A toy's 6 mm motor drives a crown gear at right angles, and needs the small gear for its shaft. The shaft is 0.8 mm thick and stands 3.5 mm out of the motor's face; a fixed rib reaches 1.1 mm from that face. The crown gear's axis crosses the shaft's line 7.6 mm from the face. It has 28 teeth of module 0.4, lying 5.25 to 6.0 mm from its axis, with tips 1.55 mm and floor 2.6 mm from the motor's axis, and a hub of 2.9 mm radius. The ratio is 28:9, the speed reaches 13,000 rpm, and the torque is 0.042 mN m at stall, or up to 0.32 if the toy is pushed hard. The crown gear cannot back away from a tight mesh. Yearly need: 100,000.

The ratio fixes nine teeth, so the pitch radius is 1.8 mm. Tips at 2.22 mm clear the crown's floor by 0.38, and roots at 1.2 mm clear its tips by 0.35. The teeth are thinned to 0.6 mm, because a crown gear that cannot back away needs its play in the mesh. Below the base circle their flanks flare by 8 degrees, which leaves a tooth 0.57 mm thick at the root, where radial flanks would leave 0.43.

The bore is blind and 2.1 mm deep. Pushed on until the shaft meets the floor, the pinion sets its own position, about 0.3 mm clear of the rib, with no gauge. Its 2.9 mm length then covers the whole width of the crown's teeth and stops 0.4 mm short of the hub.

Acetal runs quietly with little grease and is injection moulded. Teeth and bore are formed in the same mould half, which keeps them concentric. The 0.75 mm bore is a nominal 0.05 mm tight on the shaft.

The model, in OpenSCAD:

```openscad
/* Motor pinion. Its closed end is z = 0, 4.3 from the motor's face when fitted; +Z points to the motor, and the bore opens at z = 2.9.
The shaft is pressed in to the floor of the blind bore, which keeps the pinion 0.3 off the fixed rib. */

$fn = 96;

CROWN_MODULE = 0.4;
MOTOR_TEETH = 9;
MOTOR_FORM = [0.6, 0.42, 0.6, 8];  // thickness, addendum, dedendum, flare
SHAFT_BEVEL = 0.1;
MOTOR_PINION_L = 2.9;
PINION_BORE_L = 2.1;
PINION_BORE = 0.75;  // the trade's bore for a 0.8 shaft, from a ground core pin: 0.03 to 0.07 tight
FLANK_STEPS = 12;
eps = 0.01;

function polar(r, angle) = r * [cos(angle), sin(angle)];

function degrees(radians) = radians * 180 / PI;

function centre(a, b, c) =
    let (u = b - a, v = c - a, uu = u * u, vv = v * v)
    a + [v.y * uu - u.y * vv, u.x * vv - v.x * uu] / (2 * cross(u, v));

// Points of the arc from a through b to c, for arcs under half a turn.
function three_point_arc(a, b, c) =
    let (
        o = centre(a, b, c),
        from = a - o,
        to = c - o,
        start = atan2(from.y, from.x),
        sweep = atan2(cross(from, to), from * to)
    )
    [for (i = [0:FLANK_STEPS]) o + polar(norm(from), start + sweep * i / FLANK_STEPS)];

// Teeth of 20 degrees, the first on +X; each flank is an arc through three points of its involute, and runs straight below the base circle.
module gear_outline(pitch_r, teeth, thick, tip_r, root_r, flare = 0) {
    base_r = pitch_r * cos(20);

    function involute(r) =
        let (pressure = acos(min(base_r / r, 1)))
        degrees(tan(pressure)) - pressure;

    function flank(r, tooth, side) =
        let (half = degrees(thick / 2 / pitch_r + max(base_r - r, 0) * tan(flare) / r)
                    + involute(pitch_r) - involute(r))
        polar(r, 360 * tooth / teeth + side * half);

    mid_r = (base_r + tip_r) / 2;

    polygon([
        for (tooth = [0:teeth - 1])
            each concat(
                [flank(root_r, tooth, -1)],
                three_point_arc(flank(base_r, tooth, -1), flank(mid_r, tooth, -1), flank(tip_r, tooth, -1)),
                three_point_arc(flank(tip_r, tooth, 1), flank(mid_r, tooth, 1), flank(base_r, tooth, 1)),
                [flank(root_r, tooth, 1)]
            )
    ]);
}

module inner_teeth(teeth, form, pitch_module) {
    r = pitch_module * teeth / 2;
    gear_outline(r, teeth, form[0], r + form[1], r - form[2], flare = form[3]);
}

module shaft_bore() {
    r = PINION_BORE / 2;
    floor_z = MOTOR_PINION_L - PINION_BORE_L;
    bevel_z = MOTOR_PINION_L - SHAFT_BEVEL / tan(20);

    rotate_extrude()
        polygon([
            [0, floor_z],
            [r, floor_z],
            [r, bevel_z],
            [r + SHAFT_BEVEL, MOTOR_PINION_L],
            [r + SHAFT_BEVEL, MOTOR_PINION_L + eps],
            [0, MOTOR_PINION_L + eps]
        ]);
}

difference() {
    linear_extrude(MOTOR_PINION_L)
        inner_teeth(MOTOR_TEETH, MOTOR_FORM, CROWN_MODULE);
    shaft_bore();
}
```
